Under a quadcopter's frame plate, this part carries the boards, the battery socket and the dampers of a hanging tray. Positions are from the board centre on the plate's underside, y to the rear, depths downward, in mm.

- M3 screws come 4 through the plate at (±21, -27) and (±21, 52).
- Dowels, 3 across, stand 5 out of the plate at (±21, -37.5) and (±21, 41.5).
- Speed controller: M3 screws on a 30.5 square, top face 3 deep, chips 0.9 high within 7 of the centreline.
- Rubber dampers at (±22.5, -36) and (±22.5, 61): neck 6.5, flange 9.5, for 2 thick seats whose lower face is 13.5 deep. Each pulls with up to 8 N. A slack safety tie, 2.5 wide, passes through each.
- Battery socket, 16 x 8.2: back end at (0, 58), 14 deep, mouth to the rear, plugged by hand.
- Capacitor, 12.5 across: centre at (13, 36.5), 8.6 deep.
- Two 3 mm leads leave to the rear.
- The tray lies 23.5 deep; stay 2 clear.
- Five a year.

So many seats at different depths in one piece, five times a year, call for printing. I use PETG, laid on its deck.

The deck is 2.6 mm thick. Its 22 mm window clears the controller's chips, and four bosses 3 mm high set the board's depth. At each end a 2.4 mm wall joins two cups, 14 mm across and bored to 10.6 mm for the damper flanges, above the 2 mm seats. Each cup is open toward its end of the housing, so that the safety tie can be threaded with the plate on; print support comes out at the deck face, where the bore is open. A slot beside each cup gives the safety tie a sill to land on.

Threaded inserts for the plate screws sit in 8 mm bosses. The socket slides into a pocket with 0.25 mm of play, and a 1.2 mm lip behind it takes the push of the plug. Epoxy in the play holds the socket when the plug is pulled out. The pocket's floor ends 20.75 mm deep, 2.75 mm above the tray. The capacitor hangs under a saddle by a dab of hot-melt, and a 9 x 5 mm window passes the two leads.

The part in FreeCAD (millimetres):

```python
"""Centre housing. Hangs from z = 0: a deck that carries the boards, and at each end a wall between two damper cups."""

import math
import FreeCAD as App
import Part
from FreeCAD import Vector

SIDES = (-1, 1)
PCB = 1.6
LEAD_IN = 0.4
M3_CLEAR = 3.4
M3_INSERT = 4
M3_INSERT_L = 4
LEG_H = 66
STACK = 30.5  # the usual square of flight boards
COMPUTER_Y = 2
MODULE_HOLE_X = 21
MODULE_HOLE_Y = 39.5
TIE_T = 1
EAR_Y = 10.5
FEET = [(sx * MODULE_HOLE_X, COMPUTER_Y + sy * MODULE_HOLE_Y) for sy in SIDES for sx in SIDES]
EARS = [(x, y + EAR_Y) for x, y in FEET]
HOUSING_H, HOUSING_WALL, WALL_OUT = 13.5, 2.4, 4
DECK_W, DECK_T, DECK_WINDOW = 37, 2.6, 22
DAMPER_X, DAMPER_Y, CUP_D, CUP_BORE = 22.5, (-36, 61), 14, 10.6
DAMPERS = [(sx * DAMPER_X, y) for y in DAMPER_Y for sx in SIDES]
CUP_MOUTH = (8, 9)  # opens each cup toward its end of the housing
EAR_BOSS_D, STACK_BOSS_D, STACK_BOSS_H = 8, 7, 3
DAMPER_NECK = 6.5
DAMPER_SEAT = 2
DAMPER_FLANGE_T = 1.5
SAFETY_REACH, SAFETY_ANGLE, SAFETY_SLACK, SAFETY_SLOT = 8.5, 35, 1.5, (1.8, 3.4)  # a slack tie through each damper
XT60_W = 16
XT60_H = 8.2
XT60_L = 16
XT60_PITCH = 7.2
XT60_Y = 58
XT60_Z = 52
HOLDER_L, HOLDER_PLAY, HOLDER_LIP = 10, 0.25, 1.2
POWER_WINDOW, POWER_WINDOW_X, POWER_WINDOW_Z = (9, 5), -2, 60.5
ESC_L = 43
ESC_Z = LEG_H - STACK_BOSS_H - PCB
PAD_T = 0.4
SUPPLY_PADS = {"computer": (-13, -9), "battery": (-XT60_PITCH / 2, XT60_PITCH / 2), "capacitor": (10.5, 15.5)}
CAPACITOR_D, CAPACITOR_L, CAPACITOR_LEG, CAPACITOR_DROP, CAPACITOR_WIRE = 12.5, 20, 6, 4, 0.8
CAPACITOR_AT = (sum(SUPPLY_PADS["capacitor"]) / 2, ESC_L / 2 - 1, ESC_Z - PAD_T)
SADDLE, SADDLE_GLUE = (9, 12, 4), 0.1
STACK_HOLES = [(sx * STACK / 2, sy * STACK / 2) for sy in SIDES for sx in SIDES]
SAFETY = [
    App.Placement(Vector(x, y, 0), App.Rotation(Vector(0, 0, 1), 90 + math.copysign(1, x) * (90 + math.copysign(SAFETY_ANGLE, y))))
    for x, y in DAMPERS
]  # x points inward, along the tie


def lead_in(d):
    """The chamfer at the mouth of a hole that goes down from z = 0."""
    return Part.makeCone(d / 2, d / 2 + LEAD_IN, LEAD_IN, Vector(0, 0, -LEAD_IN))


def box(length, width, height, x, y, top=0):
    """A box centred on x and y that hangs from z = top."""
    return Part.makeBox(length, width, height, Vector(x - length / 2, y - width / 2, top - height))


def cylinders(d, height, places):
    """Upright cylinders that hang from z = 0."""
    return [Part.makeCylinder(d / 2, height, Vector(x, y, -height)) for x, y in places]


front, rear = DAMPER_Y[0] - WALL_OUT, DAMPER_Y[1] + WALL_OUT
middle = (front + rear) / 2
plug_z, pocket = XT60_Z - LEG_H, (XT60_W + 2 * HOLDER_PLAY, XT60_H + 2 * HOLDER_PLAY)
saddle_x, saddle_y = CAPACITOR_AT[0], CAPACITOR_AT[1] + CAPACITOR_LEG + CAPACITOR_L / 2

window = box(DECK_WINDOW, rear - front - 4 * HOUSING_WALL, DECK_T, 0, middle)
window = window.makeFillet(4, [e for e in window.Edges if e.BoundBox.ZLength > DECK_T / 2])
deck = box(DECK_W, rear - front, DECK_T, 0, middle).cut(window)

solids = [box(2 * DAMPER_X, HOUSING_WALL, HOUSING_H, 0, y) for y in (front + HOUSING_WALL / 2, rear - HOUSING_WALL / 2)]
solids += cylinders(CUP_D, HOUSING_H, DAMPERS)
solids += cylinders(EAR_BOSS_D, HOUSING_H, EARS)
solids += cylinders(STACK_BOSS_D - 1, STACK_BOSS_H, STACK_HOLES)
# holder of the battery socket, with a lip that takes the push of the plug
holder_l = HOLDER_L + HOUSING_WALL
solids.append(box(pocket[0] + 2 * HOUSING_WALL, holder_l, pocket[1] / 2 + HOUSING_WALL - plug_z, 0, XT60_Y - HOUSING_WALL + holder_l / 2))
solids.append(box(*SADDLE, saddle_x, saddle_y))  # saddle of the capacitor
housing = deck.multiFuse(solids).removeSplitter()

housing = housing.cut(cylinders(M3_CLEAR, STACK_BOSS_H, STACK_HOLES))
housing = housing.cut(box(pocket[0], XT60_L, pocket[1], 0, XT60_Y + XT60_L / 2, plug_z + pocket[1] / 2))
lip_h = XT60_H - 2 * HOLDER_LIP
housing = housing.cut(box(XT60_W - 2 * HOLDER_LIP, XT60_L, lip_h, 0, XT60_Y, plug_z + lip_h / 2))
housing = housing.cut(box(POWER_WINDOW[0], 2 * XT60_L, POWER_WINDOW[1], POWER_WINDOW_X, rear, POWER_WINDOW_Z - LEG_H + POWER_WINDOW[1] / 2))
capacitor_z = CAPACITOR_AT[2] + CAPACITOR_WIRE / 2 - CAPACITOR_DROP - LEG_H
housing = housing.cut(
    Part.makeCylinder(CAPACITOR_D / 2 + SADDLE_GLUE, CAPACITOR_L + 1, Vector(saddle_x, saddle_y - (CAPACITOR_L + 1) / 2, capacitor_z), Vector(0, 1, 0))
)
housing = housing.cut(cylinders(CUP_BORE, HOUSING_H - DAMPER_SEAT, DAMPERS))
housing = housing.cut(cylinders(DAMPER_NECK, HOUSING_H, DAMPERS))
housing = housing.cut(
    [box(CUP_MOUTH[0], CUP_D, CUP_MOUTH[1], math.copysign(MODULE_HOLE_X, x), y + math.copysign(CUP_D / 2, y)) for x, y in DAMPERS]
)
# the safety tie comes down on this sill
sill = Vector(0, -SAFETY_SLOT[1] / 2, DAMPER_SEAT + DAMPER_FLANGE_T - HOUSING_H)
slot = Part.makeBox(SAFETY_REACH, SAFETY_SLOT[1], SAFETY_SLACK + 2 * TIE_T, sill)
housing = housing.cut([slot.transformed(place.toMatrix()) for place in SAFETY])
housing = housing.cut(cylinders(M3_INSERT, M3_INSERT_L + 3, EARS))
housing = housing.cut([lead_in(M3_INSERT).translated(Vector(x, y, 0)) for x, y in EARS])
neck_lead_in = lead_in(DAMPER_NECK).rotated(Vector(0, 0, 0), Vector(0, 1, 0), 180)
housing = housing.cut([neck_lead_in.translated(Vector(x, y, -HOUSING_H)) for x, y in DAMPERS])

result = housing.removeSplitter()
Part.show(result)
```
